Behind a toy robot's chest, two infrared emitters light up a child's hand and a receiver between them looks for the echo; this part must keep their light from reaching the receiver directly. Measured forward from the face of their circuit board, the emitters are 5 mm across and 8.6 long with a 5.8 × 1 mm foot, 10.5 mm to each side of the middle; the receiver is 3.95 mm square and 0.8 high. The chest has three 8.2 mm windows in line with them, whose mouths lie about 10.3 mm forward in the middle and 10 mm at the sides, and two screw bosses for 2 mm screws, 19 mm to each side, which end 1.2 mm forward of the board. Indoor use, no load but the screws, 100,000 a year.

Light must leave and enter only forwards, so each device gets its own tube, all on one plate that the board's two screws clamp. ABS coloured with carbon black stops the light (many black dyes let infrared through) and is injection moulded in one shot, with the core forming all three bores.

The plate is 45 × 10 mm and 1.2 mm thick, which fills the space between board and bosses. The tubes are 7.9 mm across at the mouth, so they enter the 8.2 mm windows and close them to stray light inside the chest. Their walls are about 1.3 mm thick there. They reach 10.5 mm forward, the middle one 10.7 mm, and so stand 0.3 to 0.6 mm proud of the chest.

At the board each bore is 6.1 mm wide for 1.15 mm, which takes the emitter's foot and, across its 5.6 mm diagonal, the receiver. Further on it narrows to about 5.3 mm, close round the emitter. The emitter ends 1.9 mm behind the mouth, so the tube also cuts off its sideways light.

The part in CadQuery (millimetres):

```python
"""Sensor holder. Three black tubes screen the two emitters from the receiver between them.
Drawn in its place in the robot: forward is -y, up is +z; the board's face lies at y = -28.5, the tubes' axes at z = 138.5."""

import cadquery as cq

THIN = 1.2  # walls of small inner pieces
CORE_DRAFT = 0.6  # ribs, bosses and bores
SMALL = (2, 1.6, 2.3, 4.1, 6.5, 4.2)
SENSOR_Z, SENSOR_PITCH, SENSOR_D, SENSOR_SCREW_X = 138.5, 10.5, 8, 19
SENSOR_FACES = (-39, -39.2, -39)
SENSOR_BOARD = (22.5, 6, -28.5)  # the circuit board: half width, reach below the tubes' axes (not used here), y of its front


def turned(x, steps):
    """A round body on the tube axis at x, from steps (place on the axis, radius)."""
    rim = [(0, steps[0][0]), *((r, y) for y, r in steps), (0, steps[-1][0])]
    return cq.Workplane("XY", origin=(x, 0, SENSOR_Z)).polyline(rim).close().revolve(360, (0, 0), (0, 1))


half, _, back = SENSOR_BOARD
holder = (
    cq.Workplane("XZ", origin=(0, back, SENSOR_Z))
    .placeSketch(cq.Sketch().rect(2 * half, 10).vertices().fillet(2))
    .extrude(THIN, taper=CORE_DRAFT)
    .pushPoints([(SENSOR_SCREW_X, 0), (-SENSOR_SCREW_X, 0)])
    .circle(SMALL[2] / 2)
    .cutThruAll()
)
for k, face in zip((-1, 0, 1), SENSOR_FACES):
    x = k * SENSOR_PITCH
    tube = turned(x, [(back - 0.5, SENSOR_D / 2 + 0.08), (face + 0.3, SENSOR_D / 2 - 0.03), (face, SENSOR_D / 2 - 0.3)])
    bore = turned(x, [(back + 1, 3.05), (back - 1.15, 3.05), (back - 1.15, 2.75), (face + 0.5, 2.65), (face - 0.1, 3.1)])
    holder = holder.union(tube).cut(bore)

result = holder
```
